Above each pod on a wafer machine, nine status lamps must read as separate lights from the aisle. This part is the face that the operator sees. With the middle lamp as datum, the LEDs stand in a level row at 38 mm pitch behind a painted aluminium cover. The cover has an opening 342 mm wide and 36 mm high, centred on the datum, and its flat front extends 56 mm below and 90 mm above. A white light-spreading plate, 338 × 32 × 2 mm, sits in the opening and hangs on the back of this part. The room stays at 20 to 25 °C. Two ports a machine make 40 a year.

Nine lights need a dark face with nine clear places, and the white plate behind already spreads the light. So the face is a 2 mm sheet of dark blue cast acrylic with open windows. A laser cuts outline and windows in one go and leaves clean edges, with no tool to pay for at 40 a year.

Each window is 16 × 22 mm with 2 mm corner radii. At 38 mm pitch, 22 mm of dark sheet separates neighbours, enough to tell them apart.

The outline is 374 × 56 mm. It overlaps the opening by 16 mm at the ends and 10 mm above and below, which hides a 9 mm foam tape set in by 1 mm. The tape is there because acrylic grows more than aluminium: 374 × 47 × 10⁻⁶ × 5 K = 0.09 mm over the room's range. The foam takes that up, and no screw holes are left to crack.

The model, in build123d:

```python
"""Indicator panel."""

from build123d import *

INDICATOR = (374, 56)
LAMPS = 9
LAMP_PITCH = 38
LAMP = (16, 22)
CUT = Mode.SUBTRACT


def span(size):
    """A size lies evenly about the origin; a pair gives the two ends."""
    return tuple(sorted(size)) if isinstance(size, tuple) else (-size / 2, size / 2)


def pull(sketch, along, axis, mode):
    """Extrudes a sketch along an axis; the sketch's x and y are the other two axes, in their order."""
    low, high = span(along)
    plane = {"X": Plane.YZ.offset(low), "Y": Plane.XZ.offset(-high), "Z": Plane.XY.offset(low)}[axis]
    extrude(plane * sketch, amount=high - low, dir=plane.z_dir, mode=mode)


def slab(u, v, along, radius, axis="Z", mode=Mode.ADD, at=((0, 0),)):
    """A rectangle with round corners, extruded."""
    (u0, u1), (v0, v1) = span(u), span(v)
    with BuildSketch(mode=Mode.PRIVATE) as section:
        with Locations(*[(a + (u0 + u1) / 2, b + (v0 + v1) / 2) for a, b in at]):
            RectangleRounded(u1 - u0, v1 - v0, radius)
    pull(section.sketch, along, axis, mode)


with BuildPart() as piece:
    slab(*INDICATOR, (0, 2), 3)
    slab(*LAMP, (0, 2), 2, mode=CUT, at=[((k - LAMPS // 2) * LAMP_PITCH, 0) for k in range(LAMPS)])

result = piece.part
```
